A hydraulic pump's driving gear and shaft must displace at least 2.6 cm³ a turn with an equal gear 19.5 mm away, in 23.06 mm bores. The chamber is 36.5 mm long and holds an 11.5 mm bearing block on either side, with 10.01 mm liners from 1 to 11 mm off the gear's sides; 0.1 mm of end play is wanted. Measured forward from mid-gear, a seal lip runs on the shaft at about 31 mm, a coupling hub with a 1:8 taper sits from 37.75 mm (9.97 mm bore) to 53.75 mm, followed by a 0.5 mm lock washer with a 7.1 mm bore and an M7 nut, and a 2.4 x 9.5 mm half-moon key, 4.3 mm high, is centred at 45.25 mm with its top 5.7 mm off the axis; oil at 230 bar pushes the gear sideways with 6 kN, the shaft end must carry 25 Nm, and 20,000 are made yearly.

Teeth and journals need a hard skin, and the shaft a tough core, so gear and shaft are one piece of 16MnCr5: turned, hobbed, carburised and ground. The thread is kept soft, as a hardened one would be brittle.

Eleven teeth of module 1.75, 23 mm over the tips and 13.4 mm wide, displace 2.96 cm³ a turn. A profile shift of 0.07 suits the 19.5 mm centres.

Journals of 9.97 mm leave 0.04 mm of play. Each meets the gear in a round undercut of 1 mm radius, 9.6 mm across at its bottom. There 3 kN x 5 mm / 87 mm³ gives 172 MPa, or about 293 MPa with a notch factor of 1.7.

The taper starts at full journal size, where 25 Nm makes 128 MPa of shear; the key seat weakens it further out, so this end needs a torque test. The taper stops at 53 mm, 0.75 mm inside the hub. Run out flush with the hub at 53.75 mm, it would still be 7.97 mm across, so the washer with its 7.1 mm bore would stop on the shaft and the nut couldn't draw the hub tight. A 7 mm land from 53 to 54 mm centres the lock washer before the thread begins. It ends 0.25 mm short of the washer's outer face, so that the nut bears on the washer and not on the land.

CAD program (FreeCAD, mm):

```python
"""Drive gear. The origin is the middle of the teeth; the shaft end points forward, to -Z, and the key lies toward +X. A land at the shoulder centres the tab washer."""

import FreeCAD as App
import Part
from FreeCAD import Vector
from math import acos, cos, degrees, pi, radians, sin, sqrt, tan

FLANGE_T = 16
BODY_L = 36.5
MODULE, TEETH, PRESSURE_ANGLE, SHIFT, BACKLASH = 1.75, 11, 25, 0.07, 0.14
GEAR_D, GEAR_W = 23, 13.4
JOURNAL_D, JOURNAL_L, END_CHAMFER = 9.97, 11.3, 0.3
RELIEF_D, RELIEF_R = 9.6, 1  # round undercut that blends into the gear's side
CENTRE_D = 2.5  # mouth of the 60 degree centre holes
SHAFT_OUT, SHOULDER_OUT, TAPER_L, TAPER = 29, 18.75, 15.25, 1 / 8  # the cone ends 0.75 inside the hub, so that the nut can draw the hub tight
THREAD_D = 7
UNDERCUT_D = 5.6
UNDERCUT_W = 1.5
KEY_W = 2.4
KEY_H = 4.3
KEY_D = 9.5
KEY_OUT = 11
KEY_TOP = 5.7
KEY_SEAT_W, KEY_X = KEY_W - 0.01, KEY_TOP - KEY_H + KEY_D / 2  # the seat's width and its centre
LAND_L = 1  # ends 0.25 short of the tab washer's outer face
GEAR_Z = FLANGE_T + BODY_L / 2


def polar(r, angle):
    return Vector(r * cos(radians(angle)), r * sin(radians(angle)), 0)


def lines(profile):
    """Straight edges through (radius, z) corners."""
    return Part.makePolygon([Vector(x, 0, z) for x, z in profile]).Edges


def gear_outline():
    """Involute teeth with round roots, one tooth on +X."""
    alpha, pitch_r = radians(PRESSURE_ANGLE), MODULE * TEETH / 2
    base_r, root_r = pitch_r * cos(alpha), pitch_r - (1.25 - SHIFT) * MODULE
    thickness = MODULE * (pi / 2 + 2 * SHIFT * tan(alpha)) - BACKLASH / 2

    def half_angle(r):
        roll = acos(base_r / r)
        return degrees(thickness / 2 / pitch_r + tan(alpha) - alpha - tan(roll) + roll)

    def flank(points):
        curve = Part.BSplineCurve()
        curve.interpolate(points)
        return curve.toShape()

    radii = [base_r + (GEAR_D / 2 - base_r) * (k / 6) ** 1.5 for k in range(7)]
    step = 360 / TEETH
    edges = []
    for k in range(TEETH):
        rising = [polar(r, k * step - half_angle(r)) for r in radii]
        falling = [polar(r, k * step + half_angle(r)) for r in reversed(radii)]
        next_tooth = polar(base_r, (k + 1) * step - half_angle(base_r))
        edges += [
            flank(rising),
            Part.Arc(rising[-1], polar(GEAR_D / 2, k * step), falling[0]).toShape(),
            flank(falling),
            Part.Arc(falling[-1], polar(root_r, (k + 0.5) * step), next_tooth).toShape(),
        ]
    return Part.Face(Part.Wire(edges))


def journal_profile():
    """A short journal, from its chamfer to the bottom of its centre hole."""
    r, end = JOURNAL_D / 2, GEAR_W / 2 + JOURNAL_L
    return [(r, end - END_CHAMFER), (r - END_CHAMFER, end), (CENTRE_D / 2, end), (0, end - CENTRE_D / 2 / tan(radians(30)))]


def gear_on(front, back):
    """Teeth on a shaft of that profile, with a round undercut at each side."""
    r, side = JOURNAL_D / 2, GEAR_W / 2
    ring_r, ring_z = RELIEF_D / 2 + RELIEF_R, side + RELIEF_R
    relief_end = ring_z + sqrt(RELIEF_R ** 2 - (ring_r - r) ** 2)

    def relief(sign):
        return Part.Arc(
            Vector(r, 0, sign * relief_end),
            Vector(RELIEF_D / 2, 0, sign * ring_z),
            Vector(ring_r, 0, sign * side),
        ).toShape()

    # the disc is wider than the teeth, which are then cut to their outline
    outline = (
        lines(front + [(r, -relief_end)])
        + [relief(-1)]
        + lines([(ring_r, -side), (GEAR_D, -side), (GEAR_D, side), (ring_r, side)])
        + [relief(1)]
        + lines([(r, relief_end)] + back + [front[0]])
    )
    turned = Part.Face(Part.Wire(outline)).revolve(Vector(0, 0, 0), Vector(0, 0, 1), 360)

    # toothed bar, longer than the shaft at both ends
    half_bar = gear_outline().extrude(Vector(0, 0, GEAR_Z + SHAFT_OUT + 1))
    bar = half_bar.fuse(half_bar.mirror(Vector(0, 0, 0), Vector(0, 0, 1)))
    return turned.common(bar)


r, thread, neck = JOURNAL_D / 2, THREAD_D / 2, UNDERCUT_D / 2
tip, shoulder = -GEAR_Z - SHAFT_OUT, -GEAR_Z - SHOULDER_OUT
land = shoulder - LAND_L
blank = gear_on([(0, tip + CENTRE_D / 2 / tan(radians(30))), (CENTRE_D / 2, tip), (neck, tip), (thread, tip + thread - neck),
                 (thread, land - UNDERCUT_W), (neck, land - UNDERCUT_W), (neck, land), (thread, land), (thread, shoulder),
                 (r - TAPER * TAPER_L / 2, shoulder), (r, shoulder + TAPER_L)], journal_profile())
key_seat = Part.makeCylinder(
    KEY_D / 2, KEY_SEAT_W, Vector(KEY_X, -KEY_SEAT_W / 2, -GEAR_Z - KEY_OUT), Vector(0, 1, 0)
)

result = blank.cut(key_seat).removeSplitter()
Part.show(result)
```
